This rod pulls on the shoulder of a robot arm and is never pushed. Taking the piston's front face as zero, the piston has a 28 mm bore 11 mm deep and an M24 thread behind it to 46 mm. The rod eye's face lies 488 mm in front, with an M24 thread 41 mm deep. Between them the rod slides 231 mm through a bronze gland with a 36.08 mm bore, a 36 mm rod seal and a wiper. It is pushed into the gland from inside, eye end first. The pull is 23 kN with the arm upright, up to 37 kN at rest and 59 kN at the peak. Oil at up to 280 bar stands on the piston's front side and must not creep through its thread. Outside there is welding dust. A thousand are needed each year.

The rod is weakest in the 19.5 mm reliefs beside its threads. There 59 kN on 299 mm² gives 197 MPa, and the pull rises and falls with every move. Heat-treated 42CrMo4 yields only at about 750 MPa, but that margin doesn't cover the pulsing. A thread tires at an amplitude of about 45 MPa however strong its steel, and a pull between 23 and 59 kN would put 51 MPa on its 353 mm². So both threads must be tightened against their shoulders to about 100 kN, with 400 N m and the rod held in clamp blocks. The joints then stay closed, and the threads feel only a small part of the swing. The tightening itself puts 334 MPa of tension and about 140 MPa of twist on the reliefs, together about 410 MPa. Even with the whole 197 MPa of the peak pull on top they would stay below 600 MPa, so they don't yield.

In sharp inside corners of the reliefs the pulsing pull would start cracks, so all four corners have radii of 1 mm. The one at the eye's face widens the rod to 21.5 mm there, and the eye's thread has a core of only 20.8 mm. So the eye's designer is asked to countersink that thread to 24 mm.

Ground bar is turned and threaded at its ends. With threads, reliefs and spigot masked, it is then hard chromed and polished to size, so that dust drawn past the wiper doesn't score it. The sliding part measures 35.96 mm.

A spigot 10 mm long centres the piston, and an O-ring in a groove of 25 mm diameter on it stops oil on its way to the thread. The reliefs let each thread be cut cleanly and the shoulders seat flat. At the eye end a 6 mm cone of 20° a side spreads the seal and wiper lips as the rod enters. Each M24 thread is 30 mm long.

CAD program (CadQuery, mm):

```python
"""Piston rod, along z. The rod eye's face is at z = 0; the piston's front face, from which the brief measures, is at z = -488."""

import cadquery as cq

SLIP = 0.04
LEAD_IN = 0.5

ROD_D = 36
ROD_LENGTH = 488
PISTON_T = 46

SPIGOT_SEAL = (25, -ROD_LENGTH - 5)
ROD_THREAD, ROD_RELIEF, ROD_TIP, ROD_SPIGOT, SPIGOT_L = 24, 19.5, 36, 28, 10
RELIEF_R = 1  # in the inside corners of both reliefs, where a pulsing pull would start cracks

rod_d = ROD_D - SLIP
spigot_d = ROD_SPIGOT - 2 * SLIP
rod_end = -ROD_LENGTH - PISTON_T
thread_end = -ROD_LENGTH - SPIGOT_L - 6
spigot_end = -ROD_LENGTH - SPIGOT_L
seal_low, seal_high = SPIGOT_SEAL[1] - 1.5, SPIGOT_SEAL[1] + 1.5

# (diameter, height), with a lead-in on every outer corner
ROD = [
    (0, rod_end),
    # piston thread
    (ROD_THREAD - 2 * LEAD_IN, rod_end),
    (ROD_THREAD, rod_end + LEAD_IN),
    (ROD_THREAD, thread_end - LEAD_IN),
    (ROD_THREAD - 2 * LEAD_IN, thread_end),
    (ROD_RELIEF, thread_end),
    (ROD_RELIEF, spigot_end),
    # spigot with its seal groove
    (spigot_d - 2 * LEAD_IN, spigot_end),
    (spigot_d, spigot_end + LEAD_IN),
    (spigot_d, seal_low - LEAD_IN),
    (spigot_d - 2 * LEAD_IN, seal_low),
    (SPIGOT_SEAL[0], seal_low),
    (SPIGOT_SEAL[0], seal_high),
    (spigot_d - 2 * LEAD_IN, seal_high),
    (spigot_d, seal_high + LEAD_IN),
    (spigot_d, -ROD_LENGTH),
    # rod
    (rod_d - 2 * LEAD_IN, -ROD_LENGTH),
    (rod_d, -ROD_LENGTH + LEAD_IN),
    (rod_d, -6),
    (31.6, 0),  # a cone of 20 degrees leads the rod into its seals
    # rod eye thread
    (ROD_RELIEF, 0),
    (ROD_RELIEF, 6),
    (ROD_THREAD - 2 * LEAD_IN, 6),
    (ROD_THREAD, 6 + LEAD_IN),
    (ROD_THREAD, ROD_TIP - LEAD_IN),
    (ROD_THREAD - 2 * LEAD_IN, ROD_TIP),
    (0, ROD_TIP),
]

result = (
    cq.Workplane("XZ")
    .polyline([(d / 2, z) for d, z in ROD])
    .close()
    .revolve(360, (0, 0, 0), (0, 1, 0))
    # the reliefs' corners are the smallest circles on the rod
    .edges("%CIRCLE")
    .edges(cq.selectors.RadiusNthSelector(0))
    .fillet(RELIEF_R)
)
```
